A fibre heat plug, 42 mm across and 40 high with a 9 mm hole down its middle, hangs inside a quartz tube of 44 mm bore at the upper end of a furnace's hot zone, and this piece holds it there. With the plug's underside as datum, the only support is a level crossbar of 2 mm wire on the tube's axis, its centre 178 mm up; gas and the sample's own thin wire must still pass through the plug's hole. The plug weighs less than 50 g, the lower end may reach 900 °C in argon, nitrogen or air, the operator must be able to take plug and hanger off by hand, and 300 are needed a year.

The load is under 0.5 N, so heat and the 9 mm hole decide the design. One bent wire does the job with no weld to crack. I use FeCrAl, which stands 900 °C in air, 2 mm thick.

The top is an open hook that drops over the crossbar and lifts off by hand. Its crest has its centre at 180 mm, so that wire rests on wire. The hook's legs are 6.4 apart between centres, 8.4 over the outside, so it threads up through the plug's 9 mm hole.

Below the hook the wire jogs back to the axis, so the plug hangs straight. In the hole it takes up only 2 mm of the 9, which leaves room for gas and the sample wire.

The foot is an open square that stays within 13 mm of the axis. It bears on the plug well outside the hole, and stays well inside the plug's 21 mm radius, so it can't touch the quartz.

CAD program (build123d, mm):

```python
"""Plug hanger."""

import math
from build123d import *

WIRE_BEND, WIRE_HOOK = 3, 3.2  # centre line of bent wires: radius, half width of a hook
BODY_Z = 633
TUBE_L = 600
SHELF_Z = 321  # height in the furnace at which the flange on the tube's lower end stands
CAP_FLOOR = 4
PAD_T = 1
CAP_TOP = SHELF_Z + TUBE_L + 2 * (CAP_FLOOR + PAD_T)
HOOK_DROP = 18
HOOK_WIRE = 2
HANGER_WIRE = 2
PLUG_Z = 98
HANGER_R = 12


def polar(radius, angle):
    return radius * math.cos(math.radians(angle)), radius * math.sin(math.radians(angle))


def open_square(radius, z):
    return [(*polar(radius, angle), z) for angle in (0, 90, 180, 270)]


def hanger_way():
    """It carries only the plug: the sample hangs from the crossbar on a straight wire of its own."""
    top = CAP_TOP - CAP_FLOOR - HOOK_DROP + (HOOK_WIRE + HANGER_WIRE) / 2 - BODY_Z - PLUG_Z
    seat = -HANGER_WIRE / 2
    way = [(-WIRE_HOOK, top - 8), (-WIRE_HOOK, top), (WIRE_HOOK, top), (WIRE_HOOK, top - 12), (0, top - 20), (0, seat)]
    return [(0, y, z) for y, z in way] + open_square(HANGER_R, seat)


points = hanger_way()
d = HANGER_WIRE
radius = WIRE_BEND

with BuildPart() as wire:
    with BuildLine():
        path = FilletPolyline(*points, radius=radius)
    with BuildSketch(Plane(origin=path @ 0, z_dir=path % 0)):
        Circle(d / 2)
    sweep(path=path)

result = wire.part
```
